Inside the lower end of a walking machine's shank, a small insert has to make a firm joint out of a thin tube. The tube is 30 mm square with a 1.5 mm wall, and stands in an ankle socket that is 0.4 mm wider and has a 3 mm rear wall. From the tube's centre, an M5 bolt crosses from side to side through the middle, and an M5 × 12 button screw comes in from the rear at the same height, its head on the socket's outer face 18 mm behind the centre. Tightening the bolt must not crush the tube, and the rear screw must pull the tube against the socket's rear wall. The insert swings with the foot, so it should weigh little. Plan for eight a year.

The insert fills the tube's 27 mm width with 0.25 mm to spare: it is 26.75 mm wide, so the walls meet it before the bolt can bend them far. A 5.5 mm hole lets the bolt through.

Its rear face lies on the tube's rear wall, 13.5 mm from the centre. The rear screw passes 3 mm of socket and 1.5 mm of tube, and so has 7.5 mm of its 12 mm in the M5 thread. Its tip stops 6 mm from the centre, 3.5 mm short of the bolt.

Everything else is trimmed for weight. The block is 9 mm high and ends 4.5 mm ahead of the centre, which leaves 1.75 mm round the bolt hole. It is milled from 6061-T6, with 2 mm corners to clear those of the tube.

CAD program (OpenSCAD, mm):

```openscad
// Ankle block.

$fn = 96;

CLEAR = 5.5;  // clearance hole for M5
TUBE = 30;
SHANK_WALL = 1.5;
SPIGOT_PLAY = 0.25;
KNEE_SCREW = 5;  // M5: the ankle bolt and the rear screw
// inside the tube, round the ankle bolt
BLOCK_W = TUBE - 2 * SHANK_WALL - SPIGOT_PLAY;
BLOCK_H = 9;
BLOCK_R = 2;
BLOCK_Y = [-4.5, TUBE / 2 - SHANK_WALL];
eps = 0.01;

module block() {
    linear_extrude(BLOCK_H, center = true)
        offset(r = BLOCK_R) offset(delta = -BLOCK_R)
            translate([-BLOCK_W / 2, BLOCK_Y[0]])
                square([BLOCK_W, BLOCK_Y[1] - BLOCK_Y[0]]);
}

difference() {
    block();

    // ankle bolt
    rotate([0, 90, 0])
        cylinder(d = CLEAR, h = BLOCK_W + 2 * eps, center = true);

    // rear screw, into the ankle bolt's hole
    rotate([-90, 0, 0])
        cylinder(d = KNEE_SCREW, h = BLOCK_Y[1] + eps);
}
```
